- Presses an idler on to the welding wire in a wire drive, and lifts away so that wire can be threaded.
- Datum: its pivot, an 8 mm shoulder screw. x runs along the wire, z up.
- Idler: a 10 x 30 x 9 mm ball bearing on a shoulder screw with M8 thread, centred at x 35, z -15.
- Spring bolt: 7 mm stem at x 72, hinged at z -44. It swings away rearward to release the lever. Its 14 mm cup presses down with 75 N at z 4.
- Fixed bosses below have their tops at z -18, from x -80 to 11 and from x 59 to 82.
- It must open by about 45° and then stop by itself.
- Dust and gloved hands. 300 a year.

The spring's 75 N act at 72 mm and the idler sits at 35 mm, so the lever more than doubles the force, to about 155 N on the wire. Stress hardly matters: the slim tip, 12 x 12 mm, sees about 4 MPa. The shape follows the motion instead.

It is milled from 6061-T6, 12 mm thick, which suits a standard shoulder screw and gives the idler's M8 thread its depth. The middle drops to reach the idler's centre.

The tip is an open fork, 7.2 mm wide, so the bolt swings out without its nut being touched and the pressure setting is kept. Tines of 2.4 mm remain on either side for the cup to bear on, and the tip's top corner is rounded to lift the cup as the bolt swings back in.

Behind the pivot a heel reaches back 20 mm. At about 46° it meets the boss below and stops the lever. It doesn't hold it up: the weight still lies on the tip's side of the pivot, so the lever falls shut when let go, and one hand must keep it up while the wire is threaded. The surface is anodised.

The part in build123d (millimetres):

```python
"""Pressure lever. Drawn flat: x runs along the wire, y is up and z goes through the thickness; the pivot lies at PIVOT_AT, not at the origin."""

from build123d import *

WIRE_Z = 118
ROLL_X = 145
IDLER = (10, 30, 9)
PIVOT_AT, TENSION_X, LEVER_T, LEVER_TOP = (110, 148), 182, 12, 152
LEVER_HEEL = 20
FORK_W = 7.2


def rounded(points):
    """A polygon of (x, y) corners, or (x, y, radius) where they are round."""
    with BuildSketch() as shape:
        Polygon(*[p[:2] for p in points], align=None)
        for x, y, radius in (p for p in points if len(p) == 3):
            fillet(shape.vertices().sort_by_distance((x, y))[0], radius)
    return shape.sketch


IDLER_Z = WIRE_Z + IDLER[1] / 2


def facing(x, y, z):
    """A place whose z points to -y, which is down on the lever."""
    return Pos(x, y, z) * Rot(90, 0, 0)


def lever_outline():
    """Its heel stops it on the fixed boss below; its round tip lifts the tension cup as the bolt swings in."""
    x, z = PIVOT_AT
    return rounded([(x - LEVER_HEEL, z - 10, 8), (ROLL_X - 20, z - 10, 6), (ROLL_X - 10, IDLER_Z - 10, 6), (ROLL_X + 10, IDLER_Z - 10, 6), (ROLL_X + 20, z - 8, 6),
                    (TENSION_X + 10, z - 8, 3), (TENSION_X + 10, LEVER_TOP, 5), (ROLL_X + 22, LEVER_TOP, 6), (ROLL_X + 8, z + 14, 10), (x - LEVER_HEEL, z + 12, 10)])


with BuildPart() as lever:
    extrude(lever_outline(), LEVER_T)
    with Locations(PIVOT_AT):
        Hole(8 / 2)
    with Locations((ROLL_X, IDLER_Z)):
        Hole(8 / 2)
    with BuildSketch(Plane(facing(TENSION_X + 10, LEVER_TOP, LEVER_T / 2))):  # open fork
        SlotCenterToCenter(20, FORK_W)
    extrude(amount=14, mode=Mode.SUBTRACT)

result = lever.part
```
